A 14 mm wide, 14 mm high and 12 mm deep camera of 4 g has to stand ahead of a quadcopter's body, at a tilt that is set once from level to 45 degrees up. Measured from the craft's centre and the top of its 3 mm floor, the camera's pivot is 77 mm forward and 16.8 mm up. It has an M2 thread, 4 mm deep, in each side at the pivot. The part enters the body from the front through a window 10.4 mm wide with 7 mm high sides, 46 mm from the centre. A round duct of 48.8 mm outer radius stands on either side, its axis 56.6 mm forward and 56.6 mm to the side. Two 2.2 x 6.5 mm tapping screws come up through the floor at 39 and 45 mm; an opening for a USB plug, 28.8 mm from the centre, must stay free. A hard landing loads the camera with 2.6 N. Craft are built at five a year, for outdoor use.

An arm with a fork at its end does this in one print. The arm is 10 x 7 mm, which fills the window with 0.2 mm a side, and is 42 mm long from pivot to tail. From the front screw to the pivot is 32 mm, so 2.6 N bends it by only about 0.05 mm.

It is printed solid and flat on the arm, so that the layers run along it. The fork's sides then stand across the layers, so I choose PETG, whose layers bond well.

The sides are 3 mm thick and 14 mm apart. M2 x 5 screws sit 1.2 mm deep in them and reach 3.2 mm into the camera, which they clamp at any angle. The camera's rear corners swing on 9.2 mm and the pivot is 9.8 mm above the arm, so the whole tilt range is free. The fork's rear corners clear the ducts by 0.4 mm. That leaves no room for a key at the camera's screws, so the tilt is set before the arm goes in. The tail has two 1.8 mm pilot holes for the floor screws.

CAD program (CadQuery, mm):

```python
"""Camera bracket. An arm from the craft's floor through the window in its front; two side screws clamp the camera in its fork at any tilt.
The origin is on the floor's top face level, straight under the camera's pivot; +y points to the craft's centre"""

import cadquery as cq

DUCT_Z = 46
FLOOR_T = 3
FLOOR_TOP = DUCT_Z + FLOOR_T
CAMERA_W = 14
CAMERA_Y = -77
CAMERA_SWING = 9.8
ARM_W = 10
ARM_T = 7
ARM_TAIL = -35
BRACKET_T = 3
BRACKET_L = 9
BRACKET_SCREW_Y, BRACKET_SINK = (-39, -45), 1.2  # floor screws, from the craft's centre; depth of the camera screws' heads in the fork
CAMERA_Z = FLOOR_TOP + ARM_T + CAMERA_SWING

pivot = CAMERA_Z - FLOOR_TOP
half, fork, tail = ARM_W / 2, CAMERA_W / 2 + BRACKET_T, ARM_TAIL - CAMERA_Y

part = (
    cq.Workplane("YZ")
    .moveTo(-BRACKET_L / 2, 0)
    .lineTo(BRACKET_L / 2, 0)
    .lineTo(BRACKET_L / 2, pivot)
    .threePointArc((0, pivot + BRACKET_L / 2), (-BRACKET_L / 2, pivot))
    .close()
    .extrude(fork, both=True)
)
for end in ("<X", ">X"):
    part = (
        part.faces(end)
        .workplane(origin=(0, 0, pivot))
        .cboreHole(2 * 1.1, 2 * 2.1, BRACKET_SINK, depth=BRACKET_T)
    )
part = part.cut(
    cq.Workplane(origin=(0, 0, ARM_T)).box(CAMERA_W, BRACKET_L, 2 * pivot, centered=(True, True, False))
)

side = [(fork, BRACKET_L / 2), (half, BRACKET_L / 2 + 2 * (fork - half)), (half, tail - 1), (half - 1, tail)]
arm = (
    cq.Workplane()
    .polyline(side + [(-x, y) for x, y in reversed(side)])
    .close()
    .extrude(ARM_T)
    .faces(">Z")
    .workplane(origin=(0, 0, ARM_T))
    .pushPoints([(0, y - CAMERA_Y) for y in BRACKET_SCREW_Y])
    .hole(2 * 0.9)
)

result = part.union(arm)
```
